We need a carrier for the encoder board inside the robot's base. It hangs on the inside of the connector plate and goes in with it through a window.

Datum: x runs rearward from the first axis, z up from the foot. The plate's inner face is x = 133. Two M4 screws come through it at y = ±41.5, z = 30. The connector's insert, 63 wide and 33 high, is centred at z = 46 and reaches in to x = 129. The window spans y = ±51 and z = 11 to 69.

The board stands on four M3 spacers at x = 76 and 118, y = ±42. A cable post (M5) goes at x = 42, y = −4, and an earth screw (M5) at x = 60, y = 8. All stand on a face at z = 19. The board's cable screens are earthed through its screws, so these must connect to the earth screw. Dry, some oil mist. 1,000 a year.

The board needs a flat shelf, two fixing points on the plate and one conducting path to earth. A single piece of 2 mm DC01 sheet gives all three. It is laser-cut, bent and zinc-plated.

The shelf is 97 wide, which leaves 2.5 mm a side in the window. At the rear it turns up into two tabs, each 14 wide and reaching z = 40. One full-width flange would run into the connector's insert, which starts at z = 29.5. The tabs leave 69 mm between them for its 63. Both lie on one bend line with a 2 mm inside radius, so one stroke forms them.

Toward the first axis the shelf narrows to 44, as only the post and the earth screw stand there. Two millimetres is too thin for good threads, so the holes are sized for clinch nuts: 4.2 for M3, 5.4 for M4 and 6.4 for M5.

The nuts set the width of the tabs. Catalogues ask for 6.9 mm from the centre of an M4 nut to the edge of the sheet. A 13 mm tab would give 6.5, so its edges might bulge and the nut grip less. With 14 mm, centred on the screw, there are 7 mm on both sides.

The model, in FreeCAD:

```python
"""Tray."""

import FreeCAD as App
import Part
from FreeCAD import Vector

X, Y, Z = Vector(1, 0, 0), Vector(0, 1, 0), Vector(0, 0, 1)

CLINCH = {3: (4.2, 6.3, 1.5), 4: (5.4, 7.9, 2), 5: (6.4, 8.7, 2)}  # self-clinching nuts: shank, body, height
BOX_X = 133
SOCKET_Z = 46
SOCKET_SCREWS = (83, 32)
TRAY_T, TRAY_Z, TRAY_W, TRAY_TAB, TRAY_TOP = 2, 17, 97, 14, 40  # an M4 clinch nut needs 6.9 from its centre to each edge of its tab
TRAY_PLAN = [(34, 22), (70, TRAY_W / 2)]
BOARD_X = 97
BOARD_SCREWS = (42, 84)
BASE_CLIP_AT, EARTH_AT = Vector(42, -4, TRAY_Z + TRAY_T), Vector(60, 8, TRAY_Z + TRAY_T)


def prism(points, along):
    """The polygon through the points, extruded."""
    return Part.Face(Part.makePolygon([*points, points[0]])).extrude(along)


def drill(shape, *patterns):
    rooms = []
    for way, points, d, depth in patterns:
        rooms += [Part.makeCylinder(d / 2, depth, p - way * depth, way) for p in points]
    return shape.cut(rooms)


# way, points, diameter, depth
BOARD_HOLES = (Z, [Vector(BOARD_X + u * BOARD_SCREWS[0] / 2, v * BOARD_SCREWS[1] / 2, TRAY_Z + TRAY_T) for u in (-1, 1) for v in (-1, 1)], CLINCH[3][0], TRAY_T)
TRAY_POST_HOLES = (Z, [BASE_CLIP_AT, EARTH_AT], CLINCH[5][0], TRAY_T)
TAB_HOLES = (X, [Vector(BOX_X, u * SOCKET_SCREWS[0] / 2, SOCKET_Z - SOCKET_SCREWS[1] / 2) for u in (-1, 1)], CLINCH[4][0], TRAY_T)  # the connector's lower screws go on into the tray


def tray_plan(tab_end):
    """The shelf with its two tabs, seen from above, extruded to the top of the tray."""
    half = [*TRAY_PLAN, (tab_end, TRAY_W / 2), (tab_end, TRAY_W / 2 - TRAY_TAB), (BOX_X - 4 * TRAY_T, TRAY_W / 2 - TRAY_TAB)]
    plan = prism([Vector(x, -y, 0) for x, y in half] + [Vector(x, y, 0) for x, y in half[::-1]], Z * TRAY_TOP)
    corners = [e for e in plan.Edges if e.BoundBox.ZLength > 1 and e.CenterOfMass.x < tab_end - 1]
    return plan.makeFillet(2, corners)


def round_bend(shape, x, z, radius):
    """Round the edge along y through (x, z)."""
    return shape.makeFillet(radius, [e for e in shape.Edges if e.CenterOfMass.distanceToPoint(Vector(x, 0, z)) < 0.001])


fold = [(0, TRAY_Z), (BOX_X, TRAY_Z), (BOX_X, TRAY_TOP), (BOX_X - TRAY_T, TRAY_TOP), (BOX_X - TRAY_T, TRAY_Z + TRAY_T), (0, TRAY_Z + TRAY_T)]
tray = prism([Vector(x, -TRAY_W, z) for x, z in fold], Y * (2 * TRAY_W))
tray = round_bend(tray, BOX_X, TRAY_Z, 2 * TRAY_T)
tray = round_bend(tray, BOX_X - TRAY_T, TRAY_Z + TRAY_T, TRAY_T)
tray = tray.common(tray_plan(BOX_X + 1))
tray = drill(tray, BOARD_HOLES, TRAY_POST_HOLES, TAB_HOLES)

result = tray.removeSplitter()
Part.show(result)
```
